- Holds one tail rotor blade and lets it twist for pitch, at 6,800 rpm.
- Datum: rotor shaft axis; distances outward along the blade, in mm.
- Hub stub: 8 diameter, from 10 to 35.5, ending in a screw whose head reaches 39.3.
- On the stub: two ball bearings 8 × 16 × 5, and a 16 mm thrust bearing with shim from 30 to 35.5. The thrust set must take all the pull, and goes in from the outer end.
- Blade root: 7 thick, rounded to 9 radius about a 5 mm shoulder bolt at 50. The bolt's shoulder is 20 long.
- Pitch link ball: at 20, and 17 off the blade's axis toward the leading edge, square to the blade bolt; 12 wide over its faces, on an M4 screw.
- Pull: 2.5 kN from the blade, 3 kN with the grip.
- Make 600 a year.

The parts on the stub are round and go in from the end, so the grip is a turned 7075-T6 sleeve, 23 mm across, with a milled fork.

Bearing seats of 15.99 mm lie at 10 to 15 and 25 to 30. Between them the bore narrows to 13.4 mm. That shoulder pushes the outer bearing's ring, and through it the thrust set. Its chamfer leaves a flat face from 14 mm outward: 3,000 N over 47 mm² is 64 MPa. Beyond 30 the bore opens to 16.5 mm, so the thrust set passes.

The fork's slot is 7.04 mm wide. The wide bore runs through it, which leaves the cheeks about 2 mm thick at the bolt and 8 mm off centre. The bolt therefore bends: 1,250 N × 7.5 mm over 12.3 mm³ is about 760 MPa, so it must be grade 12.9. This is the joint's tightest point.

Flats 20.4 mm apart leave the bolt 0.4 mm to clamp. Another flat, 11 mm off the axis, seats the link's ball.

The part in CadQuery (millimetres):

```python
"""Tail grip."""

import cadquery as cq

TAIL_BLADE = dict(bolt=50, hole=5, thick=7)
TAIL_FLAT = 10.2
TAIL_BALL = (20, 17)
PRESS = 0.01  # bearing seats are this much under size

half = TAIL_BLADE["thick"] / 2 + 0.02
seat = (16 - PRESS) / 2
edge = 0.3  # lead-in chamfer

# Body of revolution: (radius, z)
profile = [
    (11.5 - edge, 10),
    (11.5, 10 + edge),
    (11.5, 58 - edge),
    (11.5 - edge, 58),
    (8.25 + edge, 58),
    (8.25, 58 - edge),
    (8.25, 30),
    (seat, 30),
    (seat, 25),
    (6.7 + edge, 25),
    (6.7, 25 - edge),
    (6.7, 15 + edge),
    (6.7 + edge, 15),
    (seat, 15),
    (seat, 10 + edge),
    (seat + edge, 10),
]
grip = cq.Workplane("XZ").polyline(profile).close().revolve(360, (0, 0, 0), (0, 1, 0))

# Blade slot
slot = (
    cq.Workplane("XY", origin=(0, 0, 38))
    .box(24, 2 * half, 32, centered=(True, True, False))
    .edges("|X")
    .fillet(2.6)
)

# Flats beside the blade bolt
flats = (
    cq.Workplane("XY", origin=(0, 0, 43))
    .pushPoints([(0, s * (TAIL_FLAT + 12) / 2) for s in (-1, 1)])
    .rect(24, 12 - TAIL_FLAT)
    .extrude(15)
)

# Flat and screw hole for the ball
ball_flat = (
    cq.Workplane("XY", origin=(TAIL_BALL[1] - 6, 0, 10))
    .box(12 - (TAIL_BALL[1] - 6), 24, 16, centered=(False, True, False))
)
ball_hole = cq.Workplane("YZ", origin=(0, 0, TAIL_BALL[0])).circle(4 / 2).extrude(12)

# Blade bolt
bolt_hole = (
    cq.Workplane("XZ", origin=(0, 0, TAIL_BLADE["bolt"]))
    .circle((TAIL_BLADE["hole"] + 0.1) / 2)
    .extrude(12, both=True)
)

grip = grip.cut(slot).cut(flats).cut(ball_flat).cut(ball_hole).cut(bolt_hole)

result = grip
```
